- Closes a robot's gearbox and carries its motor and circuit board. Datum: output shaft; z = 0 at the case's rim.
- Case: x −33 to 41, y −34 to 16, corners R5, walls 1.5 mm. Screw bosses at x −29.5 and 37.5, y −30.5 and 12.5.
- Fixed 2 mm gear pins: (18, −11.3), top z −0.85; (6.5, −11.3), top z 2.45. Their gears end at z −3.6 and −0.3.
- Steel shafts, 2.5 mm, 300 rpm, at (0, 0) and (−19.75, 0); belts pull sideways with about 1 N. Pulleys start at z 2.9.
- Motor, shaft down, at (18, −22.8): 20 mm round, 15 mm over flats facing y; face at z −0.5, nose 6 × 1.6 mm. Its pinion meshes with the gear on the first pin.
- Motor clamp: screwed down at x 1.5 and 34.5, z 7.2.
- Board: underside z 19.2, screws at (28, −10), (−10, 11.5), (−10, −10.5).
- Screws of case, clamp and board: tapping, 2.2 × 6.5 mm.
- 100,000 a year.

Steel shafts turn in this piece, so it is moulded in PA6 and needs no separate bushes. The plate is 1.5 mm thick; short bosses lengthen the two shaft bearings to 2.6 mm, in 2.6 mm bores.

The motor's pinion must keep its distance from the first gear. Both gear pins therefore enter 2.05 mm seats in the cover, beside the motor, and the motor's nose sits in a 6.05 mm bore. Four low ribs drop inside the case's walls. Bosses at the pins end 0.2 mm above the gears and stop them from climbing.

A cradle holds the first 8.7 mm of the motor's body, and its flats take the torque. Two bosses beside it receive the clamp's screws.

Three tall posts carry the board. They taper 2° a side and are cored from below, so that they don't sink or cool slowly.

CAD program (CadQuery, mm):

```python
"""Gear cover. Here z is measured from the floor that the robot drives on, so the case's rim, the brief's z = 0, is at z = 36.8."""

import cadquery as cq
from math import cos, radians, sin, sqrt, tan


def polar(r, angle, centre=(0, 0)):
    return centre[0] + r * cos(radians(angle)), centre[1] + r * sin(radians(angle))


THIN = 1.5
RIB = 1.2
DRAFT = 1
CORE_DRAFT = 0.6
LEAD_IN = 0.3
SMALL_PILOT = 1.75
SMALL_HOLE = 2.5
SMALL_BOSS = 4.8
SHAFT_D = 2
STEP_D = 2.5
RUN_PLAY = 0.1
SEAT_PLAY = 0.05
SEAT_BORE = SHAFT_D + SEAT_PLAY
STEP_BORE = STEP_D + RUN_PLAY
PIN_L = 12
MODULE = 0.5
PINION_T, CLUSTER_T, OUTPUT_T = 12, 34, 40
CLUSTER_H = 6.5
OUTPUT, REVERSER = (0, 0), (-19.75, 0)
STAGE_ANGLES = (-60, 0, -90)
SECOND = polar(MODULE * (PINION_T + OUTPUT_T) / 2, STAGE_ANGLES[0])
FIRST = polar(MODULE * (PINION_T + CLUSTER_T) / 2, STAGE_ANGLES[1], SECOND)
MOTOR = polar(MODULE * (PINION_T + CLUSTER_T) / 2, STAGE_ANGLES[2], FIRST)
FIRST_Z = 26.7
SECOND_Z = 30
END_PLAY = 0.1
CASE_X, CASE_Y, CASE_CORNER = (-33, 41), (-34, 16), 5  # gear case
CASE_TOP = 36.8
COVER_TOP = CASE_TOP + THIN
CASE_SCREWS = [(x, y) for x in (CASE_X[0] + 3.5, CASE_X[1] - 3.5) for y in (CASE_Y[0] + 3.5, CASE_Y[1] - 3.5)]
MOTOR_D = 20
MOTOR_FLATS = 15
MOTOR_NOSE_D = 6
MOTOR_Z, CRADLE_TOP, CLAMP_SPAN, CLAMP_FOOT = 36.3, 45, 16.5, 44
BELT_Z = 42.5
PULLEY_L = 5.6
PULLEY_SEAT = BELT_Z - PULLEY_L / 2
BOARD_Z = 56
BOARD_SCREWS = [(28, -10), (-10, 11.5), (-10, -10.5)]


def lean(height, draft=DRAFT):
    return abs(height) * tan(radians(draft))


def place(solid, places):
    return cq.Workplane("XY").pushPoints(places).eachpoint(lambda loc: solid.val().moved(loc))


def turned(corners, places):
    """Revolves a section (r, z) about an upright axis at each place."""
    return place(cq.Workplane("XZ").polyline(corners).close().revolve(360, (0, 0, 0), (0, 1, 0)), places)


def drafted(outline, z0, z1, places, draft=DRAFT, blend=0):
    """Extrudes an outline from z0, where it has its size, to z1; it narrows on the way, and blend rounds its far edge."""
    solid = outline.extrude(abs(z1 - z0), taper=draft)
    if blend:
        solid = solid.faces(">Z").edges().fillet(blend)
    if z1 < z0:
        solid = solid.mirror("XY")
    return place(solid.translate((0, 0, z0)), places)


def post(places, root, tip, d, draft=DRAFT):
    """A round boss, d across at its tip."""
    return turned([(0, root), (d / 2 + lean(tip - root, draft), root), (d / 2, tip), (0, tip)], places)


def bore(places, mouth, end, d, draft=0, lead=LEAD_IN):
    """A hole, d across behind the lead-in at its mouth."""
    way = 1 if end > mouth else -1
    start = [(d / 2 + lead, mouth), (d / 2, mouth + way * lead)] if lead else [(d / 2, mouth)]
    return turned([(0, mouth), *start, (d / 2 - lean(end - mouth, draft), end), (0, end)], places)


def pilot_hole(places, mouth, end, d):
    """A cored hole in which a tapping screw forms its thread."""
    return bore(places, mouth, end, d, CORE_DRAFT)


def pin_foot(gear_z):
    """Each gear pin stands out equally at both ends of its cluster gear."""
    return gear_z - (PIN_L - CLUSTER_H) / 2


def motor_outline(grow=0):
    r, y = MOTOR_D / 2 + grow, MOTOR_FLATS / 2 + grow
    x = sqrt(r**2 - y**2)
    return (
        cq.Workplane("XY")
        .moveTo(x, -y)
        .threePointArc((r, 0), (x, y))
        .lineTo(-x, y)
        .threePointArc((-r, 0), (-x, -y))
        .close()
    )


clamp_bosses = [(MOTOR[0] + s * CLAMP_SPAN, MOTOR[1]) for s in (1, -1)]
hub_seat, pilot = PULLEY_SEAT - 3 * END_PLAY, THIN + SEAT_PLAY + RIB / 2

cover = (
    cq.Workplane("XY", origin=(sum(CASE_X) / 2, sum(CASE_Y) / 2, CASE_TOP))
    .rect(CASE_X[1] - CASE_X[0], CASE_Y[1] - CASE_Y[0])
    .extrude(THIN)
    .edges("|Z")
    .fillet(CASE_CORNER)
)

# pilots in the case; the two gear pins locate the cover beside the motor
along_x = [(-12, CASE_Y[0] + pilot), (18, CASE_Y[1] - pilot)]
along_y = [(CASE_X[0] + pilot, -18), (CASE_X[1] - pilot, -5)]
cover = (
    cover.union(drafted(cq.Workplane("XY").rect(12, RIB), CASE_TOP, CASE_TOP - 1.5, along_x, blend=LEAD_IN))
    .union(drafted(cq.Workplane("XY").rect(RIB, 12), CASE_TOP, CASE_TOP - 1.5, along_y, blend=LEAD_IN))
    .cut(bore(CASE_SCREWS, COVER_TOP, CASE_TOP, SMALL_HOLE, lead=0))
)

# motor cradle
cover = cover.union(drafted(motor_outline(THIN + 0.3), COVER_TOP, CRADLE_TOP, [MOTOR])).union(
    drafted(motor_outline(1.6), CASE_TOP, MOTOR_Z - THIN, [MOTOR], draft=0)
)
for at, z in ((FIRST, FIRST_Z), (SECOND, SECOND_Z)):
    cover = cover.union(post([at], CASE_TOP, z + CLUSTER_H + 0.2, 5.4))
cover = (
    cover.union(post([SECOND], COVER_TOP, pin_foot(SECOND_Z) + PIN_L + 1.5, SMALL_BOSS))
    .cut(drafted(motor_outline(0.25), CRADLE_TOP, MOTOR_Z, [MOTOR]))
    .cut(bore([MOTOR], MOTOR_Z, MOTOR_Z - THIN, MOTOR_NOSE_D + SEAT_PLAY))
    .union(post(clamp_bosses, COVER_TOP, CLAMP_FOOT, SMALL_BOSS))
    .cut(pilot_hole(clamp_bosses, CLAMP_FOOT, CLAMP_FOOT - 6, SMALL_PILOT))
)

# seats of pins and shafts
for at, z in ((FIRST, FIRST_Z), (SECOND, SECOND_Z)):
    cover = cover.cut(bore([at], z + CLUSTER_H + 0.2, pin_foot(z) + PIN_L + 0.3, SEAT_BORE))
cover = cover.union(post([OUTPUT, REVERSER], COVER_TOP, hub_seat, 5.4)).cut(
    bore([OUTPUT, REVERSER], CASE_TOP, hub_seat, STEP_BORE)
)

# board posts, cored from below
cover = (
    cover.union(post(BOARD_SCREWS, COVER_TOP, BOARD_Z, 5.4, 2))
    .cut(bore(BOARD_SCREWS, CASE_TOP, BOARD_Z - 8, 3.6, DRAFT, 0))
    .cut(pilot_hole(BOARD_SCREWS, BOARD_Z, BOARD_Z - 6.5, SMALL_PILOT))
)

result = cover
```
